- A lever that turns a drone's control surface. Every aircraft has four alike, so 160 a year.
- Datum: the surface's hinge axis, with x aft and y up, seen from the side.
- Pushrod: ø2.5 spring wire. Its pin must sit 20 mm straight below the hinge, to match a 20 mm servo arm.
- Surface: hollow nylon with a solid bay. A slot 2.2 wide runs from x 4.9 to 20.1, open below and ending 1.5 mm below the axis. The underside lies 5.6 to 6.2 mm below the axis at the slot's front end and 4.2 to 5.7 mm at its rear end, depending on the surface. The hinge wire passes at the axis and must stay free.
- Travel: up to ±25°.
- Load: 0.25 N m in steady use and 0.7 N m at servo stall, so 12.5 and 35 N at the pin.
- Play at the pin shows directly as play of the surface.
- Outdoors, in sun and damp air.

At servo stall the pin pulls with 0.7/0.02 = 35 N. A flat plate in the slot carries that easily, so the horn is laser-cut from 2 mm 5052-H32 sheet, tumbled and anodised. The slot leaves 0.1 mm of glue on each face.

The tab is 15 mm long and starts 5 mm behind the axis, clear of the hinge wire. It reaches up to 1.5 mm below the axis, the full depth of the slot, for the most glue area. From there the plate tapers forward and down to an eye of R3.5, directly below the hinge. With a 20 mm servo arm that makes servo and surface turn by equal angles.

The pin's hole isn't left to the laser, whose edge is too rough for a close running fit. It is drilled and reamed in a jig to 2.53 mm. The 0.03 mm of play on a 20 mm lever is under 0.1° at the surface.

The part in OpenSCAD (millimetres):

```openscad
// Horn.

$fn = 96;

ARM = 20;
ARM_T = 2;
HORN_TAB = [5, 20, -1.5, -6.5];
HORN_EYE = 3.5;
PIN_HOLE = 2.53;  // reamed in horn and servo arm

x0 = HORN_TAB[0];
x1 = HORN_TAB[1];
top = HORN_TAB[2];
skin = HORN_TAB[3];

module horn() {
    linear_extrude(ARM_T)
        difference() {
            union() {
                polygon([
                    [x0, top],
                    [x0, skin],
                    [-HORN_EYE * cos(45), -ARM + HORN_EYE * sin(45)],
                    [HORN_EYE * sin(35), -ARM - HORN_EYE * cos(35)],
                    [x1, skin],
                    [x1, top]
                ]);
                translate([0, -ARM])
                    circle(HORN_EYE);
            }
            translate([0, -ARM])
                circle(d = PIN_HOLE);
        }
}

horn();
```
